A two-part ring holds a suction cup's plate to the disc above; this is its front part. Datums: the joint face, and the parting plane through the axis.

Disc flange: 54.2 mm across, 40° cone from 0.7 mm up to 3 mm, then 45 mm across. Plate rim: 54.2 mm, 30° cone beneath, down to a 49 mm neck at 2.8 mm. The soft cup starts 5.5 mm down.

Two M4 × 16 cap screws, 63 mm apart and 0.4 mm up, pull 310 N each. Their 5 mm nuts seat 4.5 mm behind the plane. The rear part's face lies 0.6 mm behind it, with 0.3 mm stops round the screws. Seen from the front it has a 2 × 2.6 mm peg 35 mm left and a 2.4 × 3 mm socket 35 mm right, both 2.8 mm down.

The ring may be 0.15 mm too wide in radius. Damp air, 5,000 a year.

Damp air rules out nylon, which swells. Glass-filled PBT keeps its size, and at 5,000 a year moulding beats milling this contour. The part is drawn along the screws, so the mould needs no slides; top, underside and ear tips have 0.6° of draft.

Inside runs a channel with a 40° and a 30° flank. It is 55 mm across, which leaves 0.4 mm behind flange and rim, so the flanks wedge them together. Both ends have lead-ins.

The split face stands 0.6 mm back from the parting plane. Stops 0.3 mm high leave 0.6 mm to the rear ones. The widest ring closes each seam by π × 0.15 = 0.47 mm, so it wedges before they meet.

The screw heads seat 5.6 mm in front of the plane, in 7.4 mm counterbores, so the screws pass through the nuts. Each seat bears 310 N / 22.6 mm² = 14 MPa. A peg and a socket line up the halves, and small cores thin the ears.

The part in FreeCAD (millimetres):

```python
"""Front clamp half. The joint face lies at z = CUP_H, 13 mm above the origin; the parting plane is y = 0."""

import FreeCAD as App
import Part
from FreeCAD import Vector
from math import hypot, radians, sin, tan

CUP_H = 13
CHANNEL_D = 55  # the ring's channel, which takes a collar of this nominal size
TAKE_UP = 0.4  # radial room behind the ring's flanks, so that only they bear
NECK_D = 49  # groove under the rim, for the ring's lower lip
NECK_TOP_Z = 10.2
HOOK_ANGLE = 30  # cone under the rim, too steep for the ring to lock on it
HEIGHT = 26
FACE_D = 45
FLANK_ANGLE = 40  # cone of the flange, on which the ring wedges
RING_D = 60.5
RING_LOW_Z = 7.7
RING_TOP_Z = 19.1
RING_OPENING_D = 47
BAND_TOP_Z = 12.7
BAND_EDGE = 2.5
SLOPE_ANGLE = 47
CROWN_Z = 19
CROWN_R = 5.5
EAR_SPAN = 75
EAR_TIP_W = 8.4  # from the middle of the split to where tip and flank would meet
EAR_FLANK_ANGLE = 32
EAR_CORNER_R = 13.5
EAR_ROOT_X = 15  # the flanks end inside the round part
EAR_CROWN_R = 6.2
EAR_BLEND = 6
FOOT_EDGE = 1.4
SPLIT_GAP = 1.2  # stays open, so that the screws draw the flanks tight
STOP_D, STOP_TAPER = 6.6, 3  # a stop round each screw, inside the split
STOP_GAP = 0.6  # even the loosest ring wedges tight before its stops meet; they take load off the ear if a screw is overtightened
SEAM_EDGE = 0.3
MOUTH_EDGE = 0.2
DRAFT = 0.6  # top, underside and ear tips, along the screws
CHANNEL_TOP_Z = CUP_H + 0.4
HOOK_D = NECK_D + 2 * TAKE_UP
CHANNEL_CORNER = 0.4
FLARE, FLARE_L = 0.5, 2  # lead-in at both ends of the channel
SCREW_SPACING = 63
SCREW_Z = 13.4
SEAT_Y = 5.6  # from the middle of the split to where the heads bear
SCREW_HOLE_D = 4.5
COUNTERBORE_D = 7.4
SEAT_CORNER = 0.2
HOLE_DRAFT = 0.6
PEG_X, PEG_Z = 35, 10.2  # each half has one peg and one socket
PEG_D, PEG_H, PEG_TAPER, PEG_PLAY = 2.4, 2.6, 3, 0.4
SOCKET_DEPTH = 3
CORING_X, CORING_Z = 27.4, 16.8  # thins the ear above the channel
CORING_D, CORING_DEPTH = 2.2, 2.6
SCREW_XS = (-SCREW_SPACING / 2, SCREW_SPACING / 2)


def slope(angle):
    return tan(radians(angle))


def flank_z(d):
    """Height of the cone that flange and ring share, at diameter d."""
    return CHANNEL_TOP_Z + (CHANNEL_D - d) / 2 * slope(FLANK_ANGLE)


def hook_z(d):
    """Height of the cone that the plate's rim and the ring share, at diameter d."""
    return NECK_TOP_Z + (d - NECK_D) / 2 * slope(HOOK_ANGLE)


def rounded_face(*corners):
    """A flat face with these corners, each given as x, y, z and the radius that rounds it."""
    points = [Vector(x, y, z) for x, y, z, r in corners]
    bends = []
    for i, p in enumerate(points):
        r = corners[i][3]
        u = (points[i - 1] - p).normalize()
        v = (points[(i + 1) % len(points)] - p).normalize()
        half_angle = u.getAngle(v) / 2
        reach = r / tan(half_angle)
        middle = p + (u + v).normalize() * (r / sin(half_angle) - r)
        bends.append((p + u * reach, middle, p + v * reach))
    edges = []
    for i, (start, middle, end) in enumerate(bends):
        edges.append(Part.LineSegment(bends[i - 1][2], start).toShape())
        if corners[i][3] > 0:
            edges.append(Part.Arc(start, middle, end).toShape())
    return Part.Face(Part.Wire(edges))


def ring_room(low, high):
    """What the ring encloses between two heights: lower lip, channel, upper lip."""
    section = rounded_face(
        (0, 0, low, 0),
        (HOOK_D / 2, 0, low, 0),
        (HOOK_D / 2, 0, hook_z(HOOK_D), CHANNEL_CORNER),
        (CHANNEL_D / 2, 0, hook_z(CHANNEL_D), CHANNEL_CORNER),
        (CHANNEL_D / 2, 0, CHANNEL_TOP_Z, CHANNEL_CORNER),
        (RING_OPENING_D / 2, 0, flank_z(RING_OPENING_D), CHANNEL_CORNER),
        (RING_OPENING_D / 2, 0, high, 0),
        (0, 0, high, 0))
    return section.revolve(Vector(0, 0, 0), Vector(0, 0, 1), 360)


def channel_flares():
    """What the lead-ins take from both ends of the channel of the half that lies at -y."""
    y = -SPLIT_GAP / 2
    mouth = rounded_face(
        (FACE_D / 2 + FLARE, y, hook_z(FACE_D), 0),
        (CHANNEL_D / 2 + FLARE, y, hook_z(CHANNEL_D), CHANNEL_CORNER),
        (CHANNEL_D / 2 + FLARE, y, CHANNEL_TOP_Z, CHANNEL_CORNER),
        (FACE_D / 2 + FLARE, y, flank_z(FACE_D), 0))
    flare = mouth.extrude(Vector(-FLARE, -FLARE_L, 0) * 2)
    return [flare, flare.mirror(Vector(0, 0, 0), Vector(1, 0, 0))]


def tapered(x, y, z, d, length, taper):
    """A round pin of diameter d at its start, which runs along -y, or along +y if the length is negative."""
    h = abs(length)
    pin = Part.makeCone(d / 2, d / 2 - h * slope(taper), h)
    pin.Placement = App.Placement(Vector(x, y, z), App.Rotation(Vector(1, 0, 0), 90 if length > 0 else -90))
    return pin


def clamp_half():
    """What both halves share. The ring's axis is z, and the half lies at -y."""
    low, split_y = RING_LOW_Z - 1, -SPLIT_GAP / 2

    # Pad that forms both ears: its flanks run into the round part
    tip, root = EAR_SPAN / 2 - EAR_TIP_W * slope(DRAFT), EAR_ROOT_X
    root_y = -EAR_TIP_W - (tip - root) * slope(EAR_FLANK_ANGLE)
    pad = rounded_face(
        (EAR_SPAN / 2, 0, low, 0),
        (-EAR_SPAN / 2, 0, low, 0),
        (-tip, -EAR_TIP_W, low, EAR_CORNER_R),
        (-root, root_y, low, 0),
        (root, root_y, low, 0),
        (tip, -EAR_TIP_W, low, EAR_CORNER_R)).extrude(Vector(0, 0, HEIGHT - low))
    above = Part.makeBox(2 * EAR_SPAN, 2 * EAR_SPAN, HEIGHT, Vector(-EAR_SPAN, -EAR_SPAN, 0))
    above.rotate(Vector(0, 0, 0), Vector(1, 0, 0), DRAFT)
    above.translate(Vector(0, 0, RING_TOP_Z))
    pad = pad.cut(above)
    top = max(pad.Faces, key=lambda f: f.CenterOfMass.z)
    pad = pad.makeFillet(EAR_CROWN_R, [e for e in top.Edges if abs(e.CenterOfMass.x) > root])

    # Round part: upright band, slope and crown
    crown_x = RING_D / 2 - (CROWN_Z - BAND_TOP_Z) / slope(SLOPE_ANGLE)
    section = rounded_face(
        (0, 0, low, 0),
        (RING_D / 2, 0, low, 0),
        (RING_D / 2, 0, BAND_TOP_Z, BAND_EDGE),
        (crown_x, 0, CROWN_Z, CROWN_R),
        (0, 0, CROWN_Z, 0))
    half = pad.fuse(section.revolve(Vector(0, 0, 0), Vector(0, 0, 1), -180)).removeSplitter()
    half = half.cut(Part.makeCylinder(RING_OPENING_D / 2, 2 * HEIGHT, Vector(0, 0, -HEIGHT)))

    # Hollow blends from the band up between ears and round part
    upright = [e for e in half.Edges if e.BoundBox.XLength < 0.01 and e.CenterOfMass.y < -SEAT_Y]
    half = half.makeFillet(EAR_BLEND, [e for e in upright
                                       if abs(hypot(e.CenterOfMass.x, e.CenterOfMass.y) - RING_D / 2) < 0.01])

    # Underside with its rounded edge
    below = Part.makeBox(2 * EAR_SPAN, 2 * EAR_SPAN, HEIGHT, Vector(-EAR_SPAN, -EAR_SPAN, -HEIGHT))
    below.rotate(Vector(0, 0, 0), Vector(1, 0, 0), -DRAFT)
    below.translate(Vector(0, 0, RING_LOW_Z))
    half = half.cut(below)
    foot = min(half.Faces, key=lambda f: f.CenterOfMass.z).Edges
    half = half.makeFillet(FOOT_EDGE, [e for e in foot if e.CenterOfMass.y < -1
                                       and hypot(e.CenterOfMass.x, e.CenterOfMass.y) > NECK_D / 2])

    # Channel that wedges the disc's flange and the plate's rim together, with its lead-ins
    half = half.cut(ring_room(low, HEIGHT))
    half = half.cut(Part.makeBox(2 * EAR_SPAN, EAR_SPAN, 2 * HEIGHT, Vector(-EAR_SPAN, split_y, 0)))
    half = half.cut(channel_flares())

    # Open seam over the ears, with rounded edges
    seam = [e for e in half.Edges if e.CenterOfMass.y > split_y - 0.001]
    half = half.makeFillet(SEAM_EDGE, [e for e in seam if abs(e.CenterOfMass.x) > CHANNEL_D / 2 + 1
                                       or e.CenterOfMass.z > CROWN_Z])

    # Stops in line with heads and nuts
    half = half.fuse([tapered(x, split_y, SCREW_Z, STOP_D, -(SPLIT_GAP - STOP_GAP) / 2, STOP_TAPER)
                      for x in SCREW_XS])

    # Screw holes
    half = half.cut([tapered(x, -SEAT_Y, SCREW_Z, SCREW_HOLE_D, -SEAT_Y, -HOLE_DRAFT) for x in SCREW_XS])

    # Peg and socket that line the halves up
    half = half.fuse(tapered(PEG_X, split_y, PEG_Z, PEG_D - PEG_PLAY, -PEG_H, PEG_TAPER))
    half = half.cut(tapered(-PEG_X, split_y, PEG_Z, PEG_D, SOCKET_DEPTH, PEG_TAPER))

    # Coring in the split face
    half = half.cut([tapered(x, split_y, CORING_Z, CORING_D, CORING_DEPTH, HOLE_DRAFT)
                     for x in (-CORING_X, CORING_X)])
    return half.makeFillet(CHANNEL_CORNER, [e for e in half.Edges
                                            if abs(e.CenterOfMass.y - split_y + CORING_DEPTH) < 0.01
                                            and isinstance(e.Curve, Part.Circle)])


half = clamp_half()

# Counterbores for the screw heads
half = half.cut([tapered(x, -SEAT_Y, SCREW_Z, COUNTERBORE_D, RING_D / 2, -HOLE_DRAFT) for x in SCREW_XS])
bores = [f for f in half.Faces if isinstance(f.Surface, Part.Cone) and abs(f.Surface.Axis.y) > 0.9]
mouths = [e for f in bores for e in f.Edges if e.BoundBox.YMax < -SEAT_Y - 0.1]
half = half.makeFillet(MOUTH_EDGE, mouths)
seats = [f for f in half.Faces if f.BoundBox.YLength < 0.01 and abs(f.CenterOfMass.y + SEAT_Y) < 0.01]
half = half.makeFillet(SEAT_CORNER, [e for seat in seats for e in seat.OuterWire.Edges])

result = half
Part.show(result)
```
